- First gear of a small servo: takes the motor's torque to a wheel at 3 to 1.
- Datum: the motor's mounting face, heights along its shaft.
- Motor shaft: 2.0 mm, knurled to 2.04 mm over its last 1.9 mm, ending at 3.2 mm.
- Mating wheel: aluminium, 45 teeth, module 0.3, 20 degrees, profile shift −0.25, each tooth thinned by 0.025 mm, on 9.0 mm centres. Its face runs from 1.6 to 2.6 mm and may lift by 0.25 mm.
- Surroundings: a floor up to 1.1 mm, and a fixed hood with a 5.7 mm bore and its ceiling at 3.5 mm.
- Up to 27,000 rpm; 10.1 mN m at stall, in both directions; greased.
- The motor's position varies by a few hundredths of a millimetre, and the mesh must not bind.
- 20,000 a year.

Three to one against 45 teeth means 15 teeth. A shift of +0.15 clears undercut, which for 15 teeth ends at about 0.12. The tips come to 5.19 mm and leave about 0.25 mm all round inside the hood.

The tooth force is only 10.1 / 2.25 = 4.5 N, so free-cutting brass will do. It is turned and reamed from bar, then hobbed.

The length of 1.9 mm uses the whole knurl for the press fit. It also covers the wheel's 1.0 mm face when that lifts. The 2.0 mm bore takes the 2.04 mm knurl, with 0.9 mm of brass left under the tooth roots to carry the press. Each tooth is thinned by 0.025 mm, as on the wheel, which with the two shifts gives 0.07 mm of backlash for the motor's loose position.

The model, in build123d:

```python
"""Motor pinion. Its lower end is z = 0, 1.3 mm above the motor's mounting face."""

import math
from collections import namedtuple
from build123d import *

PRESSURE_ANGLE = 20
BACKLASH = 0.025
Gear = namedtuple("Gear", "module teeth shift backlash", defaults=[BACKLASH])
MOTOR_PINION = Gear(0.3, 15, 0.15)
MOTOR_PINION_L = 1.9
EDGE = 0.1
MOTOR_SHAFT_D = 2.0


def polar(radius, degrees):
    return radius * math.cos(math.radians(degrees)), radius * math.sin(math.radians(degrees))


def tip_d(gear):
    return gear.module * (gear.teeth + 2 + 2 * gear.shift)


def side_view(points):
    """A polygon of (x, z) points on the XZ plane, through the pinion's axis."""
    with BuildSketch(Plane.XZ) as view:
        with BuildLine():
            Polyline(*points, close=True)
        make_face()
    return view.sketch


def tooth_gaps(gear, z=0.0):
    """The spaces between the involute teeth of a gear, with a tooth on +x."""
    m, angle = gear.module, math.radians(PRESSURE_ANGLE)
    pitch = m * gear.teeth / 2
    base, root, over = pitch * math.cos(angle), pitch - m * (1.25 - gear.shift), tip_d(gear) / 2 + 0.1 * m
    half_tooth = (m * (math.pi / 2 + 2 * gear.shift * math.tan(angle)) - gear.backlash) / (2 * pitch)

    def flank(radius, side):
        roll = math.acos(min(base / radius, 1))
        half_gap = math.pi / gear.teeth - half_tooth - (math.tan(angle) - angle) + (math.tan(roll) - roll)
        return polar(radius, side * math.degrees(half_gap))

    foot = root + 0.2 * m
    start = base if base > foot + 0.1 * m else foot
    with BuildSketch() as gap:
        with BuildLine():
            ThreePointArc(flank(foot, -1), (root, 0), flank(foot, 1))
            for side in (-1, 1):
                if start > foot:
                    Line(flank(foot, side), flank(start, side))
                ThreePointArc(flank(start, side), flank((start + over) / 2, side), flank(over, side))
            ThreePointArc(flank(over, -1), (over, 0), flank(over, 1))
        make_face()
    with BuildSketch(Plane.XY.offset(z)) as gaps:
        with PolarLocations(0, gear.teeth, start_angle=180 / gear.teeth):
            add(gap.sketch)
    return gaps.sketch


def bore_wall(diameter, z0, z1):
    """A chamfered bore, from its top down, as (radius, height) points."""
    r = diameter / 2
    return [(r + EDGE, z1), (r, z1 - EDGE), (r, z0 + EDGE), (r + EDGE, z0)]


gear = MOTOR_PINION
face = MOTOR_PINION_L
bore = MOTOR_SHAFT_D

tip = tip_d(gear) / 2
with BuildPart() as part:
    revolve(side_view([(tip, 0), (tip, face - EDGE), (tip - EDGE, face), *bore_wall(bore, 0, face)]), Axis.Z)
    extrude(tooth_gaps(gear), face, mode=Mode.SUBTRACT)

result = part.part
```
